Two iron cores, each 25 mm long, carry the magnets of a servo rotor; each is 49 of these sheets and one end sheet. The cores press on a 15.03 mm shaft with a single keyway, 3 mm wide, its floor 6.3 mm from the axis. Eight magnets are glued round each core. They are 9.6 mm wide with flat backs, chamfered 0.25 mm along both sides to clear the corner radii of their seats, 2.5 mm thick in the middle and 1 mm at the edges, and their crowns must lie 15 mm from the axis. To cancel cogging, the magnets of one core must stand 7.5° round from those of the other. Peak torque is 3.82 N m over both cores, at up to 5000 rpm. Yearly need: 4.9 million sheets.

One keyway has to set two angles. The eight flats stand 3.75° off the key tab; turn the second core over and its flats stand 3.75° the other way, which makes 7.5°. One stamping die therefore serves both cores.

The flats lie 12.5 mm from the axis, so a 2.5 mm magnet reaches 15 mm. Each is 9.7 mm wide, and the 28.2 mm outline leaves a low rib between neighbours that places the magnets for gluing.

The bore is 15 mm, 0.03 mm tight on the shaft. The tab is 2.95 mm wide and stops 0.2 mm short of the keyway's floor. Even without the press fit, peak torque would put only 3820 / 7 / 100 = 5.5 N on each tab.

Four half-sheared pegs, 1.2 mm across on a 10 mm radius, lock the 0.5 mm sheets of electrical steel together in the die. They lie midway between bore and flats.

The part in OpenSCAD (millimetres):

```openscad
// Rotor lamination.

$fn = 96;
eps = 0.01;

core_bore = 15;
sheet_t = 0.5;
interlock_d = 1.2;
interlock_h = 0.25;
interlock_grip = 0.02;
punch_r = 0.25;
poles = 8;
skew = 7.5;
core_flat_r = 12.5;
core_d = 28.2;
magnet_play = 0.1;
magnet_w = 9.6;
magnet_t = 2.5;
rotor_interlock_r = 10;
core_key_w = 2.95;
core_key_r = 6.5;


// The four places of a spot, a quarter turn apart.
module pinwheel(r, angle) {
    for (i = [0:3])
        rotate(angle + 90 * i)
            translate([r, 0])
                children();
}


module bore() {
    offset(r = -punch_r) offset(delta = punch_r)
        difference() {
            circle(d = core_bore);
            translate([-core_key_w / 2, core_key_r])
                square([core_key_w, core_bore]);
        }
}


// Eight flats for the magnets, with a locating rib between each two. They stand half the skew off the key, so the rear core is the front one turned over.
module rotor_outline() {
    difference() {
        offset(r = punch_r) offset(r = -2 * punch_r) offset(delta = punch_r)
            difference() {
                circle(d = core_d, $fn = 192);
                for (i = [0:poles - 1])
                    rotate(skew / 2 + i * 360 / poles)
                        translate([core_flat_r + magnet_t, 0])
                            square([2 * magnet_t, magnet_w + magnet_play], center = true);
            }
        bore();
    }
}


difference() {
    union() {
        linear_extrude(sheet_t)
            rotor_outline();
        pinwheel(rotor_interlock_r, 45)
            cylinder(d = interlock_d, h = sheet_t + interlock_h);
    }
    pinwheel(rotor_interlock_r, 45)
        translate([0, 0, -eps])
            cylinder(d = interlock_d - interlock_grip, h = interlock_h + eps);
}
```
